A robot arm stands on a hollow square column, and this part joins the two. The column is 247.5 mm square; measured from its axis, its end has M8 threads, 22 mm deep, at the four corners (±101.25, ±101.25) and in the middle of each side at 101.25. On top lies a flat seat plate, 200 mm square and 10 mm thick, through which four M10 bolts hold the arm at ±75 mm; their tips reach 18 mm below the seat plate. The arm can tilt it with up to 480 N m, reversing at every swing. Fifty are needed a year, for a dry hall.

Two bolt patterns have to share one plate, and the seat plate must lie flat on it. The seat's edge, at 100 mm, runs across the column's screw heads at 101.25, so these are sunk: 15 mm counterbores, 10 deep, take the 8 mm heads and leave 10 mm of metal under them.

The arm's bolts go into M10 threads right through the plate. At 20 mm thickness they hold the full 18 mm of bolt, nearly two diameters, which suits aluminium. The tilting load is worst across the corners, where it puts 480 / 0.212 = 2,260 N on one bolt.

I cut the 275 mm square from 6061-T6 plate by laser, then counterbore and tap it; it overhangs the column by 13.75 mm a side. Two blind M8 holes, 45 mm apart, sit in one edge. Powder coat finishes it, with the working faces masked.

The part in build123d (millimetres):

```python
"""Top plate."""

import math
from functools import cache
from build123d import *

GRID = 45  # slot pitch
HALF = GRID / 2
CLEAR = {3: 3.4, 4: 4.5, 5: 5.5, 6: 6.6, 8: 9, 10: 11, 12: 13.5}  # ISO 273 medium
PITCH = {3: 0.5, 4: 0.7, 5: 0.8, 6: 1, 8: 1.25, 10: 1.5, 12: 1.75}
COLUMN = 247.5
TOP_PLATE = 275
PEDESTAL_T = 20
COLUMN_SLOTS = (HALF - COLUMN / 2, -HALF, HALF, COLUMN / 2 - HALF)
FOOT_BOLTS = 150
CUT = Mode.SUBTRACT


def corners(long, wide, centre=(0, 0)):
    return [(centre[0] + a * long / 2, centre[1] + b * wide / 2) for a, b in ((1, 1), (-1, 1), (-1, -1), (1, -1))]


def rounds(points, diameter, z0, z1, mode=Mode.ADD, on=Plane.XY):
    """Bosses, or with CUT holes, from z0 to z1 along the plane's normal."""
    return add([on * Pos(x, y, min(z0, z1)) * Solid.make_cylinder(diameter / 2, abs(z1 - z0)) for x, y in points], mode=mode)


def outline(points):
    """A face within points (x, y), or (x, y, radius) where the corner is rounded."""
    face = Face(Wire.make_polygon([p[:2] for p in points]))
    for x, y, *radius in points:
        if radius and radius[0]:
            face = face.fillet_2d(radius[0], [face.vertices().sort_by_distance((x, y, 0))[0]])
    return face


def slab(points, z0, z1, mode=Mode.ADD, on=Plane.XY):
    """An outline extruded from z0 to z1 along the plane's normal."""
    return add(Solid.extrude(on * Pos(0, 0, z0) * outline(points), on.z_dir * (z1 - z0)), mode=mode)


def quarter_turn(points, times):
    for _ in range(times):
        points = [(-y, x, *r) for x, y, *r in points]
    return points


def sized(points, *size):
    return [(x, y, *size) for x, y in points]


COLUMN_PORTS = [(x, y) for x in COLUMN_SLOTS for y in COLUMN_SLOTS if abs(x) == abs(y) > GRID] + [p for k in range(4) for p in quarter_turn([(0, COLUMN_SLOTS[-1])], k)]
SINK_D = 15
PLATE_SINK = 10
TOP_OUTLINE = sized(corners(TOP_PLATE, TOP_PLATE), 10)
EDGE_HOLES = [(x, PEDESTAL_T / 2) for x in (-HALF, HALF)]
EDGE_TAP = 12


@cache
def make_top_plate():
    with BuildPart() as p:
        slab(TOP_OUTLINE, 0, PEDESTAL_T)
        rounds(COLUMN_PORTS, CLEAR[8], 0, PEDESTAL_T, CUT)
        rounds(COLUMN_PORTS, SINK_D, PEDESTAL_T - PLATE_SINK, PEDESTAL_T, CUT)
        rounds(corners(FOOT_BOLTS, FOOT_BOLTS), 10, 0, PEDESTAL_T, CUT)
        threads(EDGE_HOLES, 8, TOP_PLATE / 2, -EDGE_TAP, Plane.XZ)
    return p.part


def threads(points, size, mouth, depth, on=Plane.XY):
    """Blind tapped holes, drilled three pitches deeper; the sign of depth gives their direction."""
    rounds(points, size, mouth, mouth + depth, CUT, on)
    rounds(points, round(size - PITCH[size], 1), mouth, mouth + depth + math.copysign(3 * PITCH[size], depth), CUT, on)


result = make_top_plate()
```
